- Two of these upright plates carry the deck over a reach truck's steered drive wheel. 600 are needed a year.
- Datum: x rearwards from the bulkhead's rear face, z up from the tops of the legs.
- The bulkhead is at x = 0. The deck's underside is at z = 192. A cross plate supports the rear end from below, at x = 454 to 479.
- The drive wheel pushes the deck up at x = 354 with about 20 kN, shared by both plates.
- Hoses and cables cross between x = 34 and 128, z = 95 and 145.
- A pump suction line crosses one plate at x = 204, z = 43, with a 42 mm fitting. It crosses the other at x = 244, z = 171, as a 36 mm hose.
- Cold, oily surroundings.

The plate works as a deep beam between bulkhead and cross plate, so a flat laser-cut blank is enough: 479 × 192 mm in 15 mm S355, welded in.

The suction line passes the two plates at different heights. I cut both openings in every plate, so one blank serves both places. The low one is a 46 mm hole, 2 mm clear of the fitting all round. The high one is a notch in the top edge, 56 wide and 44 deep, open so that the hose can pass close under the deck. The other lines share a 110 × 90 mm window with 25 mm corners.

The openings cost little strength. With 10 kN a plate, the bulkhead end takes about 2.4 kN. At the notch that bends the remaining 148 mm by 2.4 × 0.244 = 0.59 kN m, which is 11 MPa.

The part in build123d (millimetres):

```python
"""Gusset. Carries the drive plate.."""

from build123d import *

CUT = Mode.SUBTRACT
PLATE = 25
LEG_TOP = 240
LEG_END = 1400
BULK_X = 946
GEAR_Z = 371
GEAR_WIDE = 24
SLEW = (160, 227, 295, 35)
SLEW_STEP = 5
SLEW_PILOT = 3
DRIVE_PLATE_Z = GEAR_Z + GEAR_WIDE + SLEW_STEP + SLEW[3] - SLEW_PILOT
GUSSET = 15
PUMP_AT = (1190, 445)
SUCTION_AT = (1150, 283)
SUCTION_HEAD = (42, 27)
SUCTION_HOSE = 36
INLET_Z = 411

long, high = LEG_END + PLATE - BULK_X, DRIVE_PLATE_Z - LEG_TOP
with BuildPart() as gusset:
    with BuildSketch(Plane.XZ):
        Rectangle(long, high, align=Align.MIN)
        with Locations((85, high / 2 + 15)):
            RectangleRounded(110, 90, 25, mode=CUT)  # for hoses
        with Locations((SUCTION_AT[0] - BULK_X, SUCTION_AT[1] - LEG_TOP)):  # the suction line passes one gusset low and the other high
            Circle(SUCTION_HEAD[0] / 2 + 2, mode=CUT)
        with Locations((PUMP_AT[0] - BULK_X, high)):
            RectangleRounded(SUCTION_HOSE + 20, 2 * (DRIVE_PLATE_Z - INLET_Z) + SUCTION_HOSE + 10, 20, mode=CUT)
    extrude(amount=GUSSET / 2, both=True)

result = gusset.part
```
